The short lever of a corkscrew hangs on this pivot and must swing freely on it for the life of the tool. The lever has two ears of 1 mm steel with 2.7 mm eyes; their outer faces are 11.3 mm apart. Between the ears the pivot runs through a fixed steel bush, 9.1 mm long with a 2.65 mm bore, centred between them.

In the first lift of a tight cork the lever brings 350 N, half on each ear. The tool slides in and out of an apron pocket and may be 15 mm thick here, with nothing to snag. It meets wine and rinsing water. One per tool, 50,000 a year.

A rivet headed tight would clamp the ears and stop the lever from springing back. This one is 11.4 mm between its heads, 0.1 mm more than the ears need. The second head is spun on over a shim, which keeps that play.

The 2.55 mm shank has 0.1 mm of play in the bush. In double shear it sees 350 / (2 × 5.1) = 34 MPa. The bush supports it to within 0.1 mm of each ear, so it hardly bends.

Heads 4 mm across cover the 2.7 mm eyes with 0.65 mm all round. They are low domes, 0.55 mm high, which keeps the whole rivet to 12.5 mm and leaves no edge to catch in a pocket.

The material is 304 stainless, cold headed from annealed wire: it forms a head without cracking and doesn't rust.

CAD program (OpenSCAD, mm):

```openscad
// Lever rivet.

$fn = 96;

SPRING_T = 2.5;
LINER_T = 1.2;
CORE = SPRING_T / 2 + LINER_T;
PIN_HOLE = 2.6;
PIN_PLAY = 0.05;
PIN = PIN_HOLE - PIN_PLAY;
LEVER_HEAD = [4, 0.55];
SHEET = 1;
EAR_GAP = 1.2;  // between this lever's ears and those of a second lever inside them
END_PLAY = 0.1;  // the rivet's play along its length
INNER_EAR_Z = CORE + SHEET / 2;
OUTER_EAR_Z = INNER_EAR_Z + SHEET + EAR_GAP;
LEVER_GRIP = 2 * OUTER_EAR_Z + SHEET + END_PLAY;

r = LEVER_HEAD[0] / 2;
high = LEVER_HEAD[1];
seat = LEVER_GRIP / 2;
rise = high * 2 / 3;  // of the dome above the rim
dome_r = (r^2 + rise^2) / (2 * rise);
dome_angle = asin(r / dome_r);
dome_steps = 24;

// upper half of the outline, from the shank to the top of the dome
half = [
    [PIN / 2, seat],
    [r, seat],
    for (i = [dome_steps:-1:0])
        let (a = dome_angle * i / dome_steps)
            [dome_r * sin(a), seat + high - dome_r + dome_r * cos(a)]
];

rotate_extrude()
    polygon([
        each half,
        for (i = [len(half) - 1:-1:0]) [half[i][0], -half[i][1]]
    ]);
```
